- 200,000 a year are needed, two in each robot, to turn its driven wheels.
- Datum: the motor face of the gear case, w=0, on the axle; mm.
- Axle: steel Ø3.94, knurled from w 6.5 to 12.5. The gear must hold on it without slipping.
- Driver: acetal pinion, 10 teeth, module 0.5, 20°, shift +0.4, w 9.3–12.7, centre 14.5 away; the ratio is 4.8.
- On the driver's shaft a wheel of tip radius 10.3 turns at w 6.5–9.3.
- Inner bush: end face at w 5.3, which stops the gear inward.
- Outer stop: a fixed ring, radius 3.6 to 4.8, at w 12.7.
- Case wall: radius 12.9 about the axle.
- Torque 50 N mm running, 100 peak, both ways; 78 rpm; 900 hours.

A ratio of 4.8 against 10 teeth gives 48, and the centre distance of 14.5 mm fits them at module 0.5 with a shift of −0.4. The tips reach radius 12.3, 0.6 mm from the case. Nylon, PA6, runs against the acetal pinion, and injection moulding gives teeth and hub in one shot.

At 100 N mm the teeth carry 100 / 12 = 8.3 N. On a face 2.6 mm wide, with a form factor of 0.35, that is about 18 MPa at the root.

The same torque pulls with 51 N at the axle's surface. A 2.6 mm disc alone would be a short seat, so a hub runs inward to w 5.5. It lengthens the press fit to 7 mm, covers the whole knurl and stops 0.2 mm from the bush. The hub is 7.2 mm across, because the neighbouring wheel leaves a radius of only 4.2.

The gate surrounds the bore, inside the fixed ring, so its scar never rubs.

CAD program (build123d, mm):

```python
"""Axle gear."""

import math
from functools import cache
from build123d import *

BODY_R = 130
WALL = 2
DRAFT = 0.6
MODULE, PRESSURE, SHIFT, BACKLASH = 0.5, 20, 0.4, 0.08
PINION_TEETH = 10
AXLE_TEETH = 48
AXLE_BUSH = (4, 8, 4)
BUSH_PLAY = 0.06
AXLE_D = AXLE_BUSH[0] - BUSH_PLAY
AXLE_SEAT, AXLE_BOSS_Z = AXLE_D - 0.06, 5.3
CUT = Mode.SUBTRACT


def lean(height, draft=DRAFT):
    """What a drafted face moves over a height."""
    return abs(height) * math.tan(math.radians(draft))


def polar(r, angle):
    return r * math.cos(math.radians(angle)), r * math.sin(math.radians(angle))


CENTRE = [(0, 0)]


def outline(*corners, r=0):
    """A polygon, rounded all over by r, or at each corner that has a radius as its third number."""
    points = [corner[:2] for corner in corners]
    anticlockwise = sum(a[0] * b[1] - b[0] * a[1] for a, b in zip(points, points[1:] + points[:1])) > 0
    face = Face(Wire.make_polygon(points if anticlockwise else points[::-1]))
    for x, y, radius in (corner for corner in corners if len(corner) == 3):
        face = face.fillet_2d(radius, face.vertices().sort_by_distance((x, y, 0))[:1])
    return face.fillet_2d(r, face.vertices()) if r else face


@cache
def teeth(count):
    """Involute teeth. A pinion has a tooth toward +x, a wheel a gap toward -x."""
    pinion, angle = count == PINION_TEETH, math.radians(PRESSURE)
    shift, pitch = SHIFT if pinion else -SHIFT, MODULE * count / 2
    base, root = pitch * math.cos(angle), pitch - MODULE * (1.25 - shift)
    tip = pitch + MODULE * (1 + shift - 0.1 * pinion)
    thick = MODULE * (math.pi / 2 + 2 * shift * math.tan(angle)) - BACKLASH * (not pinion)
    involute = lambda a: math.tan(a) - a
    half = lambda r: math.degrees(thick / (2 * pitch) + involute(angle) - involute(math.acos(min(1, base / r))))
    foot, step = base if pinion else root, 360 / count
    edges = []
    for k in range(count):
        a = k * step + (0 if pinion else 180 + step / 2)
        rise, fall = ([polar(r, a + way * half(r)) for r in (foot, (foot + tip) / 2, tip)] for way in (-1, 1))
        gap = [fall[0], *[polar(root, a + turned) for turned in (half(foot), step - half(foot)) if pinion], polar(foot, a + step - half(foot))]
        edges += [Edge.make_three_point_arc(*rise), Edge.make_line(rise[2], fall[2]), Edge.make_three_point_arc(*fall[::-1])]
        edges += [Edge.make_line(p, q) for p, q in zip(gap, gap[1:])]
    return Face(Wire(edges))


def level(shape, z):
    """The edges that lie flat at a height."""
    return shape.edges().filter_by(Plane.XY).filter_by_position(Axis.Z, z - 0.01, z + 0.01)


def blended(prism, height, root, end):
    """A prism on z = 0 that flares into its floor by the radius root, and whose top is rounded by the radius end."""
    if end:
        prism = prism.fillet(end, level(prism, height))
    if root:
        floor = Solid.make_cylinder(2 * BODY_R, WALL, Plane.XY.offset(-WALL))
        standing = prism + floor
        prism = standing.fillet(root, level(standing, 0).sort_by(SortBy.LENGTH)[:-1]) - floor
    return prism


def pad(sketch, z0, z1, mode=Mode.ADD, draft=DRAFT, at=(Location(),), root=0, end=0):
    """The sketch at z0, extruded to z1 and narrowing by the draft, with the radius root at z0 and end at z1."""
    prism = blended(extrude(sketch, abs(z1 - z0), dir=(0, 0, 1), taper=draft, mode=Mode.PRIVATE), abs(z1 - z0), root, end)
    add([frame * Pos(0, 0, z0) * (prism if z1 > z0 else prism.mirror(Plane.XY)) for frame in at], mode=mode)


def turn(points, places=CENTRE, mode=Mode.ADD, at=Location()):
    """An (r, z) outline revolved about each place."""
    solid = revolve(Plane.XZ * outline(*points), Axis.Z, mode=Mode.PRIVATE)
    add([at * Pos(x, y) * solid for x, y in places], mode=mode)


def post(places, z0, z1, d, mode=Mode.ADD, draft=DRAFT, at=Location()):
    """Round posts or cored holes, d across at z0 and narrowing toward z1."""
    turn([(0, z0), (d / 2, z0), (d / 2 - lean(z1 - z0, draft), z1), (0, z1)], places, mode, at)


def bore(places, z0, z1, d, lead=0.3, at=Location(), mode=CUT):
    """Holes with a lead-in chamfer at z0."""
    turn([(0, z0), (d / 2 + lead, z0), (d / 2, z0 + math.copysign(lead, z1 - z0)), (d / 2, z1), (0, z1)], places, mode, at)


AXLE_WHEEL = (9.9, 12.5)

with BuildPart() as gear:
    pad(teeth(AXLE_TEETH), *AXLE_WHEEL, draft=0)
    post(CENTRE, AXLE_WHEEL[0], AXLE_BOSS_Z + 0.2, 7.2)
    bore(CENTRE, AXLE_BOSS_Z + 0.2, AXLE_WHEEL[1], AXLE_SEAT)

result = gear.part
```
